This part closes the connection box on the rear end of a servo motor inside a robot wrist. From the motor's centre, the box has M4 threads at (±44.5, ±24) and a 100 mm square outline, grooved down each corner to 32 mm from the centre lines. The motor's own M8 screws, with 16 mm washers, lie at (±40.7, ±40.7) and must stay reachable from above. Two cables, at most 10 mm thick, rise from the box at (-6, ±14). They are plugged in first and already carry a small gland cover, which can't come off them. That gland cover is 34 mm in x and 84 mm in y, centred on x = -6, with a 20 mm wide tongue to the edge at x = -50. It is screwed onto this part with two M4 at (-6, ±35), and its glands end in 16 mm threads that stand 1 mm through. The space is dry; 1,200 a year.

Because the cables are in place before the cover, it has to slide in from the side. A 12 mm slit runs from the edge at x = -50 into an opening of 23 × 51 mm round both cables. The opening clears the 16 mm gland ends by 3.5 mm, and the gland cover with its tongue covers opening and slit from above. At the edge the slit's mouth stays open to the side, 12 mm wide and 4 mm high: too low for a finger, and the space is dry.

Each corner is notched to 32 mm from the centre lines, which leaves the M8 washers 0.7 mm clear, so the motor can be unscrewed with its box shut.

The plate is 4 mm aluminium 5052. That gives the two M4 threads for the gland cover more than five turns without nuts, which nobody could hold from inside. It is laser-cut, then drilled and tapped; the four outer holes are 4.5 mm.

CAD program (CadQuery, mm):

```python
"""Axis 5 motor cover."""

import cadquery as cq


def both(half):
    """Points on the +y side, then their mirror images on the way back."""
    return [*half, *((p[0], -p[1], *p[2:]) for p in reversed(half))]


tap_m4 = 4
free = {4: 4.5, 6: 6.6, 8: 9, 12: 13.5}  # clearance holes
motor_side = 100
motor_notch = 32
motor_cover_thick = 4
gland_x = -6
gland_ys = (-14, 14)
gland_d = 16
gland_screw_y = 35
gland_slit = 12


def motor_outline(thick):
    """The square frame, with a groove down each corner for the screws and their key."""
    a, b = motor_side, motor_notch
    inner = cq.selectors.BoxSelector((-b - 1, -b - 1, -1), (b + 1, b + 1, thick + 1))
    return (
        cq.Workplane("XY")
        .box(a, 2 * b, thick, centered=(True, True, False))
        .union(cq.Workplane("XY").box(2 * b, a, thick, centered=(True, True, False)))
        .edges("|Z and (>X or <X or >Y or <Y)")
        .fillet(2)
        .edges("|Z")
        .edges(inner)
        .fillet(8.5)
    )


motor_cover_screws = both([(44.5, 24), (-44.5, 24)])
gland_screws = both([(gland_x, gland_screw_y)])

cover = (
    motor_outline(motor_cover_thick)
    .faces(">Z")
    .workplane(origin=(0, 0, 0))
    .pushPoints(motor_cover_screws)
    .hole(free[4])
    .pushPoints([(gland_x, 0)])
    .slot2D(gland_ys[1] - gland_ys[0] + gland_d + 7, gland_d + 7, 90)
    .cutThruAll()
    .pushPoints([(gland_x - motor_side / 2, 0)])
    .rect(motor_side, gland_slit)
    .cutThruAll()
    .pushPoints(gland_screws)
    .hole(tap_m4)
)

result = cover
```
